Design the piece that carries both axles of a toy rover and slides up and down in its frame against one spring. Datum: midway between the axles, at axle height; x forward, z up.

- Axles: 2 mm steel, knurled ends 2.12 mm, at x ±9. Wheel hubs begin at y ±12. Up to 1,200 rpm, never oiled.
- Frame posts: 4.0 to 4.2 mm thick at y ±6.3. Frame hole on the centre line: 4.9 mm, z 10 to 11.5, with 6 mm free above it to z 17.
- Spring: 5.6 inside, 6.4 outside, 8.5 long, upper end at z 10.
- Floor below at z -1.2, only 11.2 wide beside the axles.
- The frame sinks 2.5 mm. Its side walls, y 8.2 to 9.5, have their undersides at z 4, and at z 4.4 over the axles, where they must land.
- Rock: 2° at most each way.
- Load: 100 N, at worst all on one wheel.
- 20,000 needed yearly.

Acetal runs dry on steel and on cast posts, so bearings and guides can be moulded in one piece without bushes. Four tubes, 3.8 mm outside and 2.2 bore, give the axles 0.2 mm of play and let the knurled ends through. They start at y 6, clear of the floor's spine, and end at 11.8, which leaves 0.2 mm to each hub. Their tops are at z 1.9, so the frame lands on them after exactly 2.5 mm. A rail 1.6 mm thick joins the tubes on each side.

The deck is 2.7 mm thick, thinned to 2 at the flanks so that the frame's walls pass over them. Guided by the deck alone, the frame could rock 6° or more. A pin 12 mm high therefore stands inside the spring and runs in the upper hole, which limits it to about 1.4°. The pin is cored 2.6 mm from below to keep its wall even. A slide on each side of the mould forms the bearings.

CAD program (build123d, mm):

```python
"""Axle carrier. A deck between two side rails, with an axle tube at each corner and the guide pin in the middle."""

from math import radians, tan
from build123d import *

WHEEL_D = 16
WHEELBASE = 18
AXLE_Z = WHEEL_D / 2
DRAFT = 1
POST_Y = 6.3
FLOOR_Z = 6.8
DECK_T, FLANK_T, DECK_W = 2.7, 2, 16.2  # thinner at the flanks, which pass under the skirts
DECK_TOP = FLOOR_Z + DECK_T
DECK_HALF = 7.4  # from the middle to each axle's room
RAIL_T = 1.6
TUBE_D, TUBE_INNER, TUBE_OUTER = 3.8, 6, 11.8
BEARING_D = 2.2
GUIDE_D = 4.35  # the lower guides, round the posts
PIN_D, PIN_BORE, PIN_H = 4.8, 2.6, 12  # stands in the spring; with the posts it holds the body level within 1.5 degrees
LEAD_IN = 0.3
ROOT_R = 0.3  # inside corners of the mouldings
BREAK = 0.2
BASE = (Align.CENTER, Align.CENTER, Align.MIN)
TOP = (Align.CENTER, Align.CENTER, Align.MAX)


def rise(length, angle):
    return length * tan(radians(angle))


def near(shapes, *points):
    """Of some vertices or edges, the one nearest to each point."""
    return [shapes.sort_by_distance(p)[0] for p in points]


with BuildPart() as carrier:
    with BuildSketch(Plane.XY.offset(FLOOR_Z - AXLE_Z)):
        Rectangle(WHEELBASE, 2 * TUBE_OUTER)
        with GridLocations(2 * DECK_HALF + WHEELBASE, 0, 2, 1):
            RectangleRounded(WHEELBASE, 2 * TUBE_INNER, ROOT_R, mode=Mode.SUBTRACT)
        with GridLocations(0, 2 * POST_Y, 1, 2):
            Circle(GUIDE_D / 2, mode=Mode.SUBTRACT)
    extrude(amount=DECK_T)
    with BuildSketch(Plane.YZ):
        with Locations((0, FLOOR_Z + FLANK_T - AXLE_Z)):
            Rectangle(2 * TUBE_OUTER, DECK_T, align=(Align.CENTER, Align.MIN))
            Trapezoid(DECK_W, DECK_T, 40, align=(Align.CENTER, Align.MIN), mode=Mode.SUBTRACT)
    extrude(amount=WHEELBASE, both=True, mode=Mode.SUBTRACT)
    # Draft and lead-in of the guides
    with GridLocations(0, 2 * POST_Y, 1, 2):
        Cone(GUIDE_D / 2, GUIDE_D / 2 + rise(DECK_T, 2 * DRAFT), DECK_T, align=BASE, mode=Mode.SUBTRACT)
        with Locations((0, 0, DECK_TOP - AXLE_Z)):
            Cone(GUIDE_D / 2, GUIDE_D / 2 + LEAD_IN, LEAD_IN, align=TOP, mode=Mode.SUBTRACT)
    # The guide pin, cored from below
    with Locations((0, 0, DECK_TOP - AXLE_Z)):
        Cone(PIN_D / 2, PIN_D / 2 - rise(PIN_H, DRAFT / 2), PIN_H, align=BASE)
    fillet(carrier.edges(Select.LAST).group_by(Axis.Z)[0], ROOT_R)
    chamfer(carrier.edges().group_by(Axis.Z)[-1], 2 * LEAD_IN)
    with Locations((0, 0, FLOOR_Z - AXLE_Z)):
        Cone(PIN_BORE / 2, PIN_BORE / 2 - rise(DECK_T + PIN_H, DRAFT / 2), DECK_T + PIN_H, align=BASE, mode=Mode.SUBTRACT)
    # Rails and axle tubes
    with BuildSketch(Plane.XZ.offset(TUBE_OUTER - RAIL_T), Plane.XZ.offset(-TUBE_OUTER)):
        SlotCenterToCenter(WHEELBASE, TUBE_D)
    extrude(amount=RAIL_T)
    with BuildSketch(Plane.XZ.offset(TUBE_INNER), Plane.XZ.offset(RAIL_T - TUBE_OUTER)):
        with GridLocations(WHEELBASE, 0, 2, 1):
            Circle(TUBE_D / 2)
    extrude(amount=TUBE_OUTER - RAIL_T - TUBE_INNER)
    roots = [(0, side * (TUBE_OUTER - RAIL_T), FLOOR_Z - AXLE_Z + z) for side in (1, -1) for z in (0, FLANK_T)]
    fillet(near(carrier.edges(), *roots), ROOT_R)
    with BuildSketch(Plane.XZ):
        with GridLocations(WHEELBASE, 0, 2, 1):
            Circle(BEARING_D / 2)
    extrude(amount=TUBE_OUTER, both=True, mode=Mode.SUBTRACT)
    sides = carrier.faces().sort_by(Axis.Y)
    chamfer(sides[0].inner_wires().edges() + sides[-1].inner_wires().edges(), BREAK)

result = carrier.part
```
